- Closes the lower end of a stair climber's track beam and takes the thrust of the track tensioner.
- Datum: centre of the idler axle, which lies 43 mm ahead of this part's front face; y across, z up.
- Behind it: a box beam 80 wide, from z = −12 to 28.
- In front: two upright fork plates, 5 thick and 36 high, centred on z = 0, outer faces at y = ±40. They guide the axle.
- Below: the track's plastic slide rail, 92 wide, passes under this part with its top at z = −20.
- Two M8 tension rods run fore and aft at y = ±53, z = 0. Their nuts push against this part. Each rod is already fixed to its axle end when it arrives from the side.
- Each rod presses with 2 kN at rated drive torque and 3.1 kN at peak.
- Wet and dirty surroundings.
- Quantity: 600 a year.

The rods stand 13 mm outside the beam, so the plate needs an ear on each side. At 3.1 kN, an ear 24.5 mm high carries 41 Nm at its root. In 8 mm plate that is about 156 MPa, well inside S355. In 5 mm plate it would be 400 MPa, and the ear would bend.

Because the rods come from the side on their axle ends, the 9 mm slots are open outward. A closed hole would need the rod threaded through it lengthwise.

The body is 80 mm wide like the beam and runs from z = −20 to 28. It covers the beam's end and gives the 36 mm forks a weld seat with 2 mm to spare below. All of this is one flat outline, so it is laser-cut, then welded and plated with the frame.

The model, in build123d:

```python
"""Beam end plate. Its two ears are open slots for the tension rods.

Drawn flat: x across, y up from the height of the idler axle, z forward from the face on the beam.
"""

from math import radians, sin, tan
from build123d import *

SIDES = RIGHT, LEFT = -1, 1
BELT_TOOTH = 3.4
BELT_BACK = 7.6
LUG_HEIGHT = 8
TRACK_DEPTH = BELT_TOOTH + BELT_BACK + LUG_HEIGHT
WHEEL_R = 31
IDLER = (904, TRACK_DEPTH + WHEEL_R)
BEAM_HALF = 40
BEAM_HEIGHT = 40
LONG_GUIDE_THICK = 19
BEAM_Z = TRACK_DEPTH + LONG_GUIDE_THICK
END_PLATE = 8
FORK_R = 18
TENSION_T = 53
THREADS = {3: (0.5, 3.4, 2), 4: (0.7, 4.5, 2.5), 5: (0.8, 5.5, 3), 6: (1, 6.6, 4), 8: (1.25, 9, 5), 10: (1.5, 11, 6)}


def rounded_path(points, closed=False):
    """Lines through the points, each given as (point, radius); a radius of 0 leaves a sharp corner."""
    spots = [Vector(p) for p, _ in points]
    legs = []
    for k, (spot, (_, radius)) in enumerate(zip(spots, points)):
        if not radius:
            legs.append((spot, None, spot))
            continue
        back, on = (spots[k - 1] - spot).normalized(), (spots[(k + 1) % len(spots)] - spot).normalized()
        half = radians(back.get_angle(on)) / 2
        reach = radius / tan(half)
        legs.append((spot + back * reach, spot + (back + on).normalized() * (radius / sin(half) - radius), spot + on * reach))
    edges = []
    for k, (start, middle, end) in enumerate(legs):
        if middle is not None:
            edges.append(Edge.make_three_point_arc(start, middle, end))
        following = legs[(k + 1) % len(legs)][0]
        if (closed or k + 1 < len(legs)) and (following - end).length > 1e-6:
            edges.append(Edge.make_line(end, following))
    return Wire(edges)


def outline(*points):
    """A face through (x, y) or (x, y, corner radius)."""
    area = sum(a[0] * b[1] - b[0] * a[1] for a, b in zip(points, points[1:] + points[:1]))
    return Face(rounded_path([(p[:2], p[2] if len(p) > 2 else 0) for p in (points if area > 0 else points[::-1])], closed=True))


ear, top = TENSION_T + 10, BEAM_Z + BEAM_HEIGHT - IDLER[1]
half = [(BEAM_HALF, -FORK_R - 2, 2), (BEAM_HALF, -11.5), (ear, -11.5, 3), (ear, 13, 3), (BEAM_HALF, 13), (BEAM_HALF, top, 4)]
with BuildPart() as plate:
    with BuildSketch():
        add(outline(*half, *[(-p[0], *p[1:]) for p in half[::-1]]))
        with Locations(*[(s * ear, 0) for s in SIDES]):
            SlotCenterToCenter(2 * (ear - TENSION_T), THREADS[8][1], mode=Mode.SUBTRACT)
    extrude(amount=END_PLATE)

result = plate.part
```
